A robot of 2.2 kg hops on one leg over a hard, level indoor floor. This part is all that touches the ground. Datum: centre of the leg's flat lower face, 38 mm across; z up. This face is the middle of a bar 12 mm thick, which runs out level with it to x ±51.5 mm, 14 mm wide and with its ends rounded to 6 mm radius, and to y −30 mm, 23 mm wide.

- The ground contact lies at z −18 mm with the leg upright.
- The leg lands tilted by up to 20° to any side, and may touch down at up to 40°. The contact must not jump or catch an edge.
- The face has a ring groove, 21 mm inside and 28 mm outside, 5 mm deep, with a small barb on its outer wall.
- Two screws at x ±5 mm, inside the groove, must be reached for service, so the part has to come off and go back on without glue.
- Load: 150 N upward at each landing, with grip against slipping.
- One on each robot, two robots a year.

Grip and repeated shock point to natural rubber. The part is pressed in a simple two-part mould that parts at the flat.

The ground side is a ball of 19 mm radius, 18 mm deep. At any tilt up to 40° the ball's lowest point is still on the ball and never on its rim, so the contact rolls smoothly as long as nothing else touches.

The leg's bar does touch. Beyond 22° of tilt toward either end of the bar, that end strikes the floor before the ball, and at 40° it reaches 13 mm lower. At 20° 2 mm is left, about as much as the ball squashes under 150 N. So on the bar as the brief gives it the foot misses the need. The cure lies in the leg, and is asked of its designer: the flat and groove go 22 mm lower, on a boss 38 mm across under the bar, with the holes for the two screws' heads carried down through it so that a key still reaches them. At 40° this lifts the ends by 22 × cos 40° = 17 mm, so they clear the unsquashed ball's floor by 4 mm, and by about 2 mm under 150 N. The leg grows 22 mm longer and, with the boss in solid resin, about 28 g heavier. The foot fits that boss without a change of shape; until the leg has it, the miss stands.

On the flat stands a ring 4 mm high, 20 mm inside and 28.08 mm outside. Its inside is 1 mm smaller than the groove's inner wall, so it stretches over that wall, and the outer wall squeezes it against the barb. The groove is 1 mm deeper than the ring, so the flat bears on the leg and the ring carries no landing load. A 0.5 mm chamfer starts the ring into the groove. For service the foot is prised out and pushed back.

The part in build123d (millimetres):

```python
"""Foot. Rubber dome with a ring that is pushed into the leg's groove, and prised out to reach the leg's two screws; the origin is the middle of its flat."""

from build123d import *

LEAD_IN = 0.5
FOOT_D, FOOT_H = 38, 18
FOOT_RING_D, FOOT_RING_ID, FOOT_RING_H = 28, 21, 4
FOOT_STRETCH = 1
FOOT_PRESS = 0.08

with BuildPart() as foot:
    with Locations((0, 0, FOOT_D / 2 - FOOT_H)):
        Sphere(FOOT_D / 2)
    split(bisect_by=Plane.XY, keep=Keep.BOTTOM)
    with BuildSketch():
        Circle((FOOT_RING_D + FOOT_PRESS) / 2)
        Circle((FOOT_RING_ID - FOOT_STRETCH) / 2, mode=Mode.SUBTRACT)
    extrude(amount=FOOT_RING_H)
    chamfer(foot.edges().group_by(Axis.Z)[-1], LEAD_IN)

result = foot.part
```
